Under a drone's rear motor hangs a spray head on a thin vertical tube. This part joins the tube to the motor's clamp. Depths are from the clamp's flat underside, on the tube's axis.

- The underside is a pad of about 47 × 31 mm with four M4 threads at ±19 and ±11 mm. They are screwed from below.
- The tube is 20 mm outside. Its top end lies 2 mm deep, and a 3.4 mm hole crosses it 40 mm deep, parallel to the pad's short side.
- The motor's 4 mm cable comes down through the middle of the pad into the tube.
- About 0.6 kg hangs roughly 180 mm deep. Jolts reach 3 g in any direction.
- Constant rotor vibration, spray and sun.
- Make 4,000 a year.

A 3 g jolt sideways is 18 N at 180 mm, or 3.2 N m. That is little, so the real task is to hold the tube straight and without play under vibration. I give it a long socket: a boss 50 mm deep below a 4 mm flange that covers the pad. At the boss's root the jolt causes about 3 MPa.

Glass-filled nylon is stiff enough and doesn't corrode. The mould's core needs draft, which would leave the tube loose, so the seat is reamed to 20.1 mm afterwards for a thin, even bond. The reamer stops just short of the top and leaves a small ledge over the tube's end, with an 18 mm opening for the cable.

A cross bolt backs up the glue. A rib on each side of the boss gives its head and nut flat seats 27.6 mm apart. The bolt also crosses the cable's way, and its thread would chafe a bare cable under constant vibration. So the cable gets a tough heat-shrink sleeve, 1 mm thick once shrunk, from 20 to 60 mm deep; its glue lining keeps it from creeping away from the bolt. The sleeved cable is 6 mm across, and the tube's 17 mm bore leaves 7 mm on each side of the 3 mm bolt, so it isn't pinched. It's drawn to one side while the bolt goes in.

The model, in build123d:

```python
"""Stem head. z points up, and the clamp's underside lies at z = -38, so a depth of 40 mm is z = -78; x runs along the pad's long side."""

import math
from collections import namedtuple
from build123d import *

Bore = namedtuple("Bore", "at along d depth kind", defaults=("through",))
UP = (0, 0, 1)
THREAD_PITCH = {3: 0.5, 4: 0.7, 5: 0.8, 6: 1, 8: 1.25, 10: 1.5}
SIDES = (-1, 1)


def tan(degrees):
    return math.tan(math.radians(degrees))


def grid(x, y, centre=0):
    return [(centre + i * x, j * y) for i in SIDES for j in SIDES]


CAP_PAD = 38
NOZZLE_SCREWS = grid(19, 11)
STEM_D = 20
STEM_TOP = -40
STEM_HEAD = -92
STEM_FLANGE = 4
STEM_BOLTS = (-78, -166)
STEM_SEAT = STEM_D + 0.1


def outline(corners):
    """A face from (x, y) or (x, y, corner radius)."""
    with BuildSketch() as face:
        area = sum(a[0] * b[1] - a[1] * b[0] for a, b in zip(corners, corners[1:] + corners[:1]))
        Polygon(*[c[:2] for c in (corners if area > 0 else corners[::-1])], align=None)
        for c in corners:
            if len(c) > 2:
                fillet(face.vertices().sort_by_distance((c[0], c[1], 0))[0], c[2])
    return face.sketch.face()


def oblong(length, width, radius, x=0, y=0):
    corner = (radius,) if radius else ()
    return [(x + i * length / 2, y + j * width / 2, *corner) for i, j in ((-1, -1), (1, -1), (1, 1), (-1, 1))]


def prism(corners, z0, z1, draft=0, on=Plane.XY):
    """The outline at z0, drawn out to z1 and narrowing by the draft."""
    face = on.offset(z0) * outline(corners)
    if not draft:
        return Solid.extrude(face, on.z_dir * (z1 - z0))
    return Solid.extrude_taper(face if z1 > z0 else -face, on.z_dir * (z1 - z0), draft)


def peg(at, d, z0, z1, draft=0, on=Plane.XY):
    """A round of diameter d at z0 that narrows by the draft toward z1."""
    base, height = Plane(on.from_local_coords((*at, z0)), z_dir=on.z_dir * (z1 - z0)), abs(z1 - z0)
    return Solid.make_cone(d / 2, d / 2 - height * tan(draft), height, base) if draft else Solid.make_cylinder(d / 2, height, base)


def revolved(profile, axis=Axis.Z):
    """A turned shape from (radius, distance along the axis)."""
    face = Plane.XZ * outline(profile) if axis == Axis.Z else outline([(c[1], c[0], *c[2:]) for c in profile])
    return Solid.revolve(face, 360, axis)


def cut(*tools):
    add(list(tools), mode=Mode.SUBTRACT)


def drill(bores):
    tools = []
    for hole in bores:
        r, deep = hole.d / 2, hole.depth
        profile = [(0, -1), (r, -1), (r, deep), (0, deep)]
        if "blind" in hole.kind:
            pitch = THREAD_PITCH[hole.d] if "tapped" in hole.kind else 0
            core, end = r - pitch / 2, deep + 2 * pitch
            profile[3:] = ([(core, deep), (core, end)] if pitch else []) + [(0, end + core * tan(31))]
        tools.append(Plane(hole.at, z_dir=hole.along) * revolved(profile))
    cut(*tools)


def stem_bore(z, half):
    return Bore((0, -half, z), (0, 1, 0), 3.4, 2 * half + 1)


STEM_PLATE, STEM_PAD = (49, 33, 5.5), 13.8


def head_core():
    return peg((0, 0), STEM_D - 0.5, STEM_HEAD - 1, 1 - CAP_PAD, 0.6)


HEAD_BORES = [Bore((0, 0, STEM_HEAD), UP, STEM_SEAT, STEM_TOP - STEM_HEAD + 0.6, "reamed blind"), stem_bore(STEM_BOLTS[0], STEM_PAD)]
machined = True

under = -CAP_PAD - STEM_FLANGE
with BuildPart() as head:
    add(prism(oblong(*STEM_PLATE), -CAP_PAD, under, 2))
    add([peg((0, 0), 26.5, under, STEM_HEAD, 0.6), prism(oblong(6.5, 2 * STEM_PAD + 0.8, 1.5), under, STEM_BOLTS[0] - 6, 0.6)])
    cut(head_core(), *[peg(at, 4.8, under - 1, 1 - CAP_PAD, 1.5) for at in NOZZLE_SCREWS])
    if machined:
        drill(HEAD_BORES)

result = head.part
```
